Each beater of a hand mixer has four blades, made by two closed loops that cross at right angles. This is the loop inside. Heights are from its own underside at the tip, on the beater's axis.

- Outer loop: 0.8 mm strip. This loop lies on its foot, and its upper ends come down to 54.4 mm.
- Shaft: 5 mm across, with its shoulder at 0.8 mm. Below that a 2.6 mm tail passes through both loops and is riveted.
- This loop's upper ends are welded to the shaft.
- The head may sweep at most 48 mm, as a second beater turns 34.6 mm away.
- Load: 1.7 N·m when the beater jams, at worst all on one blade, about 80 N.
- Batter, dough and washing up; no sharp folds that hold food.
- 400,000 a year.

Two loops of one size would not slide one into the other. This one is therefore smaller all round by the outer loop's thickness: its upper ends finish at 54.4 mm, directly under those of the outer loop, and the pair can be welded to the shaft together.

It is blanked from 1.5 mm stainless 304 strip, 4.5 mm wide, and formed on a multi-slide. Round the 2.8 mm rivet hole the strip widens to an 8.4 mm eye, which gives the shaft's shoulder a full seat.

From the eye each side runs out flat, turns up 75 degrees, runs straight for 35.7 mm and comes back over a large shoulder of 12.5 mm inside radius. That makes the loop about 42 mm across, widest about 40 mm up. The bend at the foot has an inside radius of 1.5 mm. Both ends are notched to the round of the shaft, so the weld has metal to meet.

The strip's thickness comes from a blade that takes the whole jam. Of the 80 N at its widest, about 60 N goes to the upper end, 18 mm out from the shaft: 1.08 N·m. On 0.8 mm strip that falls on 0.8 x 4.5² / 6 = 2.7 mm³, or 400 MPa, where annealed 304 yields at about 230 MPa, and the blade bends for good. On 1.5 mm strip it is 5.1 mm³ and about 213 MPa. The weld needs the strip's full width for this, so the ends run in to 1 mm from the axis before they are notched; if they stopped at 1.8 mm, only the middle 3.5 mm of their width would meet the shaft.

The thicker foot needs the shaft's shoulder at 1.5 mm instead of 0.8 mm. The shaft's designer is asked for that, with a tail 0.7 mm longer to reach through both loops.

CAD program (FreeCAD, mm):

```python
"""Inner loop."""

from math import cos, radians, sin

import FreeCAD as App
import Part
from FreeCAD import Vector

SHAFT_D = 5
STRIP_W = 4.5
STRIP_T = 1.5  # a jam on one blade would bend 0.8 for good
EYE_D = 8.4
TAIL_HOLE = 2.8
LOOP_FOOT, LOOP_ANGLE, LOOP_LEG, LOOP_RADII, LOOP_END = 8.23, 75, 35.73, (3, 14), 1  # radii are outside

inset = STRIP_T
small, large = (r - inset for r in LOOP_RADII)
c, s = cos(radians(LOOP_ANGLE)), sin(radians(LOOP_ANGLE))
top = LOOP_FOOT + LOOP_LEG * c - (large - small) * s - LOOP_END

# centres of the two bends
foot = Vector(LOOP_FOOT, 0, LOOP_RADII[0])
shoulder = Vector(LOOP_END + top, 0, foot.z + LOOP_LEG * s + (large - small) * c)


def strip_side(r1, r2):
    """Edges of one side of the strip, with radius r1 at the foot and r2 at the shoulder."""
    a1, a2 = radians(LOOP_ANGLE / 2 - 90), radians(LOOP_ANGLE / 2)
    p1 = foot + Vector(0, 0, -r1)
    m1 = foot + Vector(r1 * cos(a1), 0, r1 * sin(a1))
    p2 = foot + Vector(r1 * s, 0, -r1 * c)
    p3 = shoulder + Vector(r2 * s, 0, -r2 * c)
    m2 = shoulder + Vector(r2 * cos(a2), 0, r2 * sin(a2))
    p4 = shoulder + Vector(0, 0, r2)
    return [
        Part.LineSegment(Vector(0, 0, p1.z), p1).toShape(),
        Part.Arc(p1, m1, p2).toShape(),
        Part.LineSegment(p2, p3).toShape(),
        Part.Arc(p3, m2, p4).toShape(),
        Part.LineSegment(p4, Vector(LOOP_END, 0, p4.z)).toShape(),
    ]


# Half a loop from the tip: out, up the taper, and round the shoulder to the shaft.
height = shoulder.z + LOOP_RADII[1]
outer = strip_side(*LOOP_RADII)
inner = strip_side(small, large)
shaft_end = Part.LineSegment(
    Vector(LOOP_END, 0, height), Vector(LOOP_END, 0, height - STRIP_T)
).toShape()
tip_end = Part.LineSegment(Vector(0, 0, STRIP_T), Vector(0, 0, 0)).toShape()
profile = Part.Face(Part.Wire(outer + [shaft_end] + inner[::-1] + [tip_end]))
profile.translate(Vector(0, -STRIP_W / 2, 0))
half = profile.extrude(Vector(0, STRIP_W, 0))

other_half = half.rotated(Vector(0, 0, 0), Vector(0, 0, 1), 180)

# eye for the rivet
eye = Part.makeCylinder(EYE_D / 2, STRIP_T)
loop = half.multiFuse([other_half, eye])

# both ends are notched to the shaft, across their full width
loop = loop.cut(Part.makeCylinder(SHAFT_D / 2, LOOP_LEG, Vector(0, 0, LOOP_LEG)))
loop = loop.cut(Part.makeCylinder(TAIL_HOLE / 2, STRIP_T * 4, Vector(0, 0, -STRIP_T * 2)))

result = loop.removeSplitter()
Part.show(result)
```
